Behind a small motor's stator, one piece must place the winding, the Hall board and the stator itself. Measured back from the iron pack's rear face, the winding, with an 11 mm bore for the rotor to pass, stands out 2 mm in a 14.9 mm liner. The pack's bore is 15 mm. The board is 18.4 mm across and 0.8 mm thick, with a flat 8.4 mm from the axis, and its front lies at 5.5 mm.

The tube, 20.4 mm inside and 22 mm outside, ends at 12.7 mm and must stop the stator there. The rear shield begins at 8.5 mm, with a 14 mm notch on the flat's side. A ribbon, 10.2 × 1.25 mm, leaves the board 6 mm from the axis and bends out over the tube's steel edge, to a radius of 3.9 mm at its middle. There the encoder base's tongue presses it to 1.05 mm against our piece. Three winding ends come through at 6.8 mm radius, 100, 120 and 140 degrees from the flat, anticlockwise as seen from behind. The winding may exceed 100 °C. We need 2,000 a year.

It must insulate, stand the winding's heat and carry many small seats, so it is moulded in PBT-GF30.

A 1 mm collar surrounds the liner, and a 1 mm plate behind it stops the winding. Three 1 mm holes in the plate fix the winding's ends, and so its phases to the board. The board drops on a ledge 0.5 mm wide at 5.5 mm, and a flat in the wall keys it.

Behind the board only an arm goes on, through the shield's notch. At the notch's mouth it is 13.8 mm wide and so keys the shield. It tapers by 3 degrees a side, so the mould's halves shut there without rubbing. The arm ends in a lip 0.8 mm thick that hooks over the tube's end. The lip stops the stator and keeps the ribbon off the steel, and its saddle is rounded to 3.4 mm for the bend.

CAD program (build123d, mm):

```python
"""Board holder. Stops and clocks the winding, seats the Hall board, keys the rear shield and keeps the ribbon off the tube. z = 0 is the face on the iron pack; the brief's distances back from it run toward -z, and the board's flat is on +x."""

import math
from build123d import *

BODY_D = 22
FLANGE_L = 5
HOUSING_L = 9.3
RING_L = 20.7
ADAPTER_L = 3
MOTOR_L = 48.5
FRONT_RIM = 1  # what shows of the motor's end shields
REAR_RIM = 2.3
EDGE = 0.2
LEAD_IN = 0.3
MOULDED_PLAY = 0.2
SHUT_OFF = 3  # lean of the edges along which a mould's halves shut on each other
SHOULDER_L = 0.5
TUBE_BORE = 20.4
MOTOR_BEARING_W = 3
ROTOR_COLLAR_L = 1
LAMINATION_BORE = 15
LAMINATION_T = 0.5
LAMINATIONS = 52
STACK_L = LAMINATIONS * LAMINATION_T
WINDING_OVER = 2
BALANCE_T = 2
REAR_SPIGOT_L = 4.2
OUTLET_W = 14
BOARD_T = 0.8
HALL_BOARD_D = 18.4
HALL_BOARD_FLAT = 8.4
HALL_GAP = 5.5
HALL_ROW = 6  # the ribbon's holes, from the axis
LEAD_R, LEAD_TURNS, LEAD_HOLE = 6.8, (-100, -120, -140), 1  # the winding's three ends, which are formed in fixed places to its phases
HOLDER_T, HOLDER_BORE, HOLDER_LEDGE, HOLDER_PLAY, HOLDER_DRAFT = 1, 11.2, 0.5, 0.1, 0.5
SADDLE_T = 0.8  # the holder's lip over the tube's end, under the ribbon
INNER_R = 0.3
CORE_PITCH = 1.27
MOTOR_CORE_D = 1.25
BEND_R = 3.9
GRIP = 0.2
MOTOR_GAP = MOTOR_CORE_D - GRIP  # between the holder's saddle and the encoder base's tongue
MOTOR_COLOURS = ["#5a3020", "#b01e1e", "#e0641e", "#d8b020", "#3c9632", "#2450b4", "#46287d", "#4b4b58"]
Z_HOUSING = -FLANGE_L
Z_RING = Z_HOUSING - HOUSING_L
Z_ADAPTER = Z_RING - RING_L
Z_MOTOR = Z_ADAPTER - ADAPTER_L
Z_TUBE = Z_MOTOR - FRONT_RIM
Z_BASE = Z_MOTOR - MOTOR_L
Z_REAR_SHIELD = Z_BASE + REAR_RIM
Z_MOTOR_BEARING = Z_TUBE - MOTOR_BEARING_W
Z_BALANCE = Z_MOTOR_BEARING - SHOULDER_L - ROTOR_COLLAR_L
Z_STACK = Z_BALANCE - BALANCE_T
Z_HOLDER = Z_STACK - STACK_L
Z_HALL_BOARD = Z_HOLDER - HALL_GAP - BOARD_T


def contour(outside, inside):
    """Outside and inside of a turned piece as (diameter, z), front to rear. A third number chamfers that corner."""
    loop = [*outside, *reversed(inside)]
    corners = []
    for k, (d, z, *chamfer_by) in enumerate(loop):
        if not chamfer_by:
            corners.append([(d, z)])
            continue
        ways = [Vector((other[0] - d) / 2, other[1] - z).normalized() * chamfer_by[0] for other in (loop[k - 1], loop[(k + 1) % len(loop)])]
        corners.append([(d + 2 * way.X, z + way.Y) for way in ways])
    return sum(corners[:len(outside)], []), sum(corners[len(outside):], [])[::-1]


def half_section(shape):
    outside, inside = shape
    with BuildSketch(Plane.XZ) as section:
        Polygon(*[(d / 2, z) for d, z in [*reversed(outside), *inside]], align=None)
    return section.sketch


def polar(radius, degrees):
    return radius * math.cos(math.radians(degrees)), radius * math.sin(math.radians(degrees))


RIBBON_W = len(MOTOR_COLOURS) * CORE_PITCH + MOULDED_PLAY
HOLDER_SLOPE = math.tan(math.radians(HOLDER_DRAFT))
HOLDER_RIM, HOLDER_LIP = Z_HALL_BOARD - Z_HOLDER, Z_REAR_SHIELD - Z_HOLDER
HOLDER_END = HOLDER_LIP - SADDLE_T
HOLDER_D, HOLDER_SEAT_D, HOLDER_LIP_D = TUBE_BORE - HOLDER_PLAY, HALL_BOARD_D + HOLDER_PLAY, BODY_D - MOULDED_PLAY
HOLDER_PLATE_D = HOLDER_D + 2 * HOLDER_SLOPE * (HOLDER_LIP + WINDING_OVER)
HOLDER = contour(
    [(LAMINATION_BORE + 2 * HOLDER_T, 0), (LAMINATION_BORE + 2 * HOLDER_T, -WINDING_OVER), (HOLDER_PLATE_D, -WINDING_OVER),
     (HOLDER_D, HOLDER_LIP), (HOLDER_LIP_D, HOLDER_LIP), (HOLDER_LIP_D, HOLDER_END)],
    [(LAMINATION_BORE, 0, LEAD_IN), (LAMINATION_BORE, -WINDING_OVER), (HOLDER_BORE, -WINDING_OVER), (HOLDER_BORE, -WINDING_OVER - HOLDER_T),
     (HOLDER_SEAT_D - 2 * HOLDER_LEDGE, -WINDING_OVER - HOLDER_T), (HOLDER_SEAT_D - 2 * HOLDER_LEDGE, -HALL_GAP), (HOLDER_SEAT_D, -HALL_GAP),
     (HOLDER_SEAT_D - 2 * HOLDER_SLOPE * (HOLDER_END + HALL_GAP), HOLDER_END)])


def half_arm(z):
    """Half the width of the holder's arm, which tapers to its lip and keys the rear shield at the mouth of its notch."""
    return (OUTLET_W - MOULDED_PLAY) / 2 + (z - HOLDER_LIP - REAR_SPIGOT_L) * math.tan(math.radians(SHUT_OFF))


half_root, half_lip = half_arm(HOLDER_RIM), half_arm(HOLDER_END)
saddle_r = BEND_R - MOTOR_GAP / 2
with BuildPart() as holder:
    revolve(half_section(HOLDER), Axis.Z)
    rims = holder.edges().filter_by(GeomType.CIRCLE).group_by(Axis.Z)  # the lip's edge, and the inside corner on each side of the plate
    fillet([rims[k].sort_by(SortBy.RADIUS)[n] for k, n in ((0, -1), (3, -1), (4, -2))], INNER_R)
    with BuildSketch(Plane.YZ):  # behind the board only the arm stands, in the shield's notch
        with Locations((0, HOLDER_RIM)):
            Rectangle(BODY_D, BODY_D, align=(Align.CENTER, Align.MAX))
        Polygon((-half_lip, HOLDER_END), (half_lip, HOLDER_END), (half_root, HOLDER_RIM), (-half_root, HOLDER_RIM), align=None, mode=Mode.SUBTRACT)
    extrude(amount=BODY_D, mode=Mode.SUBTRACT)
    with Locations((0, 0, HOLDER_RIM)):
        Box(BODY_D, BODY_D, BODY_D, align=(Align.MAX, Align.CENTER, Align.MAX), mode=Mode.SUBTRACT)
    with BuildSketch(Plane.XZ):  # saddle, rounded to the ribbon's bend
        with Locations((HALL_ROW + BEND_R, HOLDER_END + saddle_r)):
            Rectangle(BEND_R, BEND_R, align=(Align.MAX, Align.MAX))
            Circle(saddle_r, mode=Mode.SUBTRACT)
    extrude(amount=RIBBON_W / 2, both=True, mode=Mode.SUBTRACT)
    with BuildSketch(Plane.XY.offset(-WINDING_OVER - HOLDER_T)):  # key for the board's flat
        Circle(HOLDER_SEAT_D / 2 + EDGE)
        with Locations((HALL_BOARD_FLAT + HOLDER_PLAY / 2, 0)):
            Rectangle(BODY_D, BODY_D, align=(Align.MIN, Align.CENTER), mode=Mode.INTERSECT)
    extrude(amount=HOLDER_RIM + WINDING_OVER + HOLDER_T, taper=HOLDER_DRAFT)
    with Locations(*[polar(LEAD_R, turn) for turn in LEAD_TURNS]):
        Hole(LEAD_HOLE / 2)

result = holder.part
```
